- Upper base beam of a safety fence; it joins the fence to the beam below.
- Datum: centre line of the lower beam, at mid-length.
- Lower beam: 120 mm wide, 3,850 mm long, its top 305 mm above the floor, on legs 1,700 mm apart.
- Fence sill: its underside 465 mm above the floor, from 35 mm ahead of the datum to 15 mm behind it.
- Fence tabs behind the sill take M6 screws from above, 39 mm behind the datum, at ±22 mm about 500 and 1,400 mm on either side.
- The fence must come off again for large repairs.
- Load: a 2 kN knock from a pallet truck, level, midway between two legs.
- Two a year; steel section is stocked in 6 m lengths.

The space between lower beam and sill is 160 mm high and the beam below is 120 mm wide. A 120 x 160 box in S235 fills it flush, and 3,850 mm comes from one stock length. It is sawn, drilled and tapped, then welded to the lower beam.

The knock hardly strains it: 2,000 x 1,700 / 4 over a section modulus of about 120,000 mm³ is 7 MPa, without help from the beam below.

The wall is set by the fence screws. They go into a closed box where no nut can be held, so the wall must carry the thread. Six millimetres gives M6 one diameter of it.

The corner radius of 12 mm leaves the top flat up to 48 mm behind the centre line. The eight threads at 39 mm therefore sit in flat wall.

The part in CadQuery (millimetres):

```python
"""Yellow beam. The origin is on its top face, straight above the datum; y points to the rear."""

import cadquery as cq

FENCE_Y = -3180
FENCE_HALF = 1925
YELLOW_BEAM = (120, 160, 6)
FENCE_TUBE = (50, 50, 3)
FENCE_FACE = FENCE_Y - 35
FENCE_TAB_X = (-1400, -500, 500, 1400)
TAB_SCREWS = (-22, 22)
RETURN_FROM = FENCE_FACE + FENCE_TUBE[1]

w, h, wall = YELLOW_BEAM
section = cq.Workplane("YZ", origin=(-FENCE_HALF, 0, -h / 2))

bore = (
    section.rect(w - 2 * wall, h - 2 * wall)
    .extrude(2 * FENCE_HALF)
    .edges("|X")
    .fillet(wall)
)
beam = (
    section.rect(w, h)
    .extrude(2 * FENCE_HALF)
    .edges("|X")
    .fillet(2 * wall)
    .cut(bore)
)

result = (
    beam.copyWorkplane(cq.Workplane("XY"))
    .pushPoints([(x + k, RETURN_FROM + 24 - FENCE_Y) for x in FENCE_TAB_X for k in TAB_SCREWS])
    .circle(6 / 2)
    .cutBlind(-wall)
)
```
